This is the front frame of a slim LED panel. Datum: centre of its front face, z rearwards, mm.

At z 9 it meets a rear shell of 345 × 240, corners 6. The shell has a tongue 342.8 × 237.8 outside, 0.9 thick and 1.3 long. Screws come from behind: eight 2.9 tapping screws at (±167, ±35 and ±105), tips at z 2, and four 2.2 screws at (±56, ±117.6), tips at z 4. At these four the tongue has gaps 6.7 wide.

Inside lie three loose sheets, 325.4 × 225, that need about 0.8 of room to grow in height and 1.2 in width. Foam presses them forwards, and with their 0.5 kg they rest on the frame when the panel is aimed down. Their lit field, 316 × 206, must show whole.

A metal tray, 316 × 232.4 outside, stands round the sheets with its edges at z 2.5 and must be located. Its long sides are notched 9 wide at the four 2.2 screws. It carries LEDs along the long sides, which must stay hidden. 20,000 a year.

I mould the frame in ABS, with 2 mm side walls and a 2.5 mm face, so the tray's edges stand on the face's inside. The window is 318 × 211 mm. That shows the whole lit field even when the sheets lie off centre: in a window 316 mm wide, their 0.6 mm of side play could hide as much at one side. The sheets overlap the frame by 3.7 mm at the sides and 7 mm above and below, and that border hides the LEDs. A bevel 3 mm wide thins the window's edge.

Small ribs do the locating. Four near the corners hold the tray's ends with 0.4 mm of play and leave the sheets 0.4 mm at top and bottom. Six more along the long walls stand 0.3 mm off the tray. The side screw bosses stop the sheets sideways, with 0.6 mm at each end.

The large screws get 7.4 mm bosses with blind holes that leave 1.4 mm of face, so no hole shows in front. The bosses' own walls, 2.5 mm like the face, can still leave sink marks there; a fine texture on the front makes them faint. The long edges have less room, so their bosses are small blocks against the wall. A step 1.5 mm deep inside the rim takes the shell's tongue. Walls and bosses have 1° of draft.

CAD program (FreeCAD, mm):

```python
"""Bezel."""

import FreeCAD as App
import Part
from FreeCAD import Vector
import math

DRAFT = 1
HEAD_W = 345
HEAD_H = 240
CORNER = 6
BEZEL_W = 14.5  # above and below the window
WINDOW_W = 318  # the lit field's 316, and room for the sheets' side play
WALL = 2
FACE = 2.5
SEAM = 9
CASE_SCREWS = [(x, y) for x in (-167, 167) for y in (-105, -35, 35, 105)]
PILOT = 2.3
EDGE_X = 56
EDGE_Y = HEAD_H / 2 - 2.4
EDGE_BOSS = 4.7
EDGE_PILOT = 1.7
EDGE_SCREWS = [(x, y) for x in (-EDGE_X, EDGE_X) for y in (-EDGE_Y, EDGE_Y)]
STACK_H = HEAD_H - 15
TRAY_L = 316
TRAY_Y = HEAD_H / 2 - 3.8
TRAY_RIBS = [(x, s * (TRAY_Y + 1.4)) for x in (-140, 0, 140) for s in (-1, 1)]

ORIGIN = Vector(0, 0, 0)
UP = Vector(0, 0, 1)


def drafted(reach, z0, z1, taper):
    """Half a section, from the Z axis out to reach at z0, drawn out to z1 with draft."""
    end = reach - abs(z1 - z0) * math.tan(math.radians(taper))
    return Part.Face(Part.makePolygon([
        Vector(0, 0, z0),
        Vector(reach, 0, z0),
        Vector(end, 0, z1),
        Vector(0, 0, z1),
        Vector(0, 0, z0),
    ]))


def block(w, h, r, z0, z1, at=(0, 0), taper=DRAFT):
    parts = []
    # each quarter turn adds one side and the corner that follows it
    for turn, (reach, along) in enumerate([(w / 2, h / 2 - r), (h / 2, w / 2 - r)] * 2):
        side = drafted(reach, z0, z1, taper).translated(Vector(0, -along, 0))
        side = side.extrude(Vector(0, 2 * along, 0))
        corner = drafted(r, z0, z1, taper).revolve(ORIGIN, UP, 90)
        corner = corner.translated(Vector(reach - r, along, 0))
        parts += [part.rotated(ORIGIN, UP, 90 * turn) for part in (side, corner)]
    return parts[0].multiFuse(parts[1:]).removeSplitter().translated(Vector(*at, 0))


def boss(d, z0, z1, at=(0, 0), taper=DRAFT):
    body = drafted(d / 2, z0, z1, taper).revolve(ORIGIN, UP, 360)
    if at[0] < 0:  # keep the seam edge on the side of the outer wall
        body = body.rotated(ORIGIN, UP, 180)
    return body.translated(Vector(*at, 0))


def inward(at, step):
    """A point near a long edge, moved toward the middle of the head."""
    return at[0], at[1] - math.copysign(step, at[1])


bezel = block(HEAD_W, HEAD_H, CORNER, SEAM, 0)
bezel = bezel.makeFillet(3, [e for e in bezel.Edges if e.BoundBox.ZMax < 0.01])
bezel = bezel.cut(block(HEAD_W - 2 * WALL, HEAD_H - 2 * WALL, CORNER - WALL, SEAM, FACE))
bezel = bezel.cut(block(WINDOW_W, HEAD_H - 2 * BEZEL_W, 1.5, 0, FACE, taper=0))
bezel = bezel.cut(block(WINDOW_W + 6, HEAD_H - 2 * BEZEL_W + 6, 4.5, 0, 1.5, taper=63.4))
for at in CASE_SCREWS:
    bezel = bezel.fuse(boss(7.4, FACE, SEAM, at))
    bezel = bezel.cut(boss(PILOT + 0.1, SEAM, 1.4, at, 0.6))
for x in (-1, 1):  # ribs that set the tray's ends and keep the stack off the LEDs
    for y in (-1, 1):
        bezel = bezel.fuse(block(2, 5.6, 0.4, FACE, SEAM, (x * (TRAY_L / 2 + 1.4), y * (STACK_H / 2 + 3.2))))
for at in TRAY_RIBS:
    bezel = bezel.fuse(block(1.4, 2.2, 0.4, FACE, SEAM - 1.5, at))
bezel = bezel.cut(
    block(HEAD_W - WALL, HEAD_H - WALL, CORNER - WALL / 2, SEAM, SEAM - 1.5, taper=0)
    .cut(block(HEAD_W - 2 * WALL - 0.4, HEAD_H - 2 * WALL - 0.4, CORNER - WALL, SEAM, 0, taper=0))
)
for at in EDGE_SCREWS:
    bezel = bezel.fuse(block(EDGE_BOSS + 1, EDGE_BOSS - 0.4, 1, FACE, SEAM, inward(at, 0.2)))
    bezel = bezel.cut(boss(EDGE_PILOT, SEAM, FACE + 0.5, at, 0))

result = bezel.removeSplitter()
Part.show(result)
```
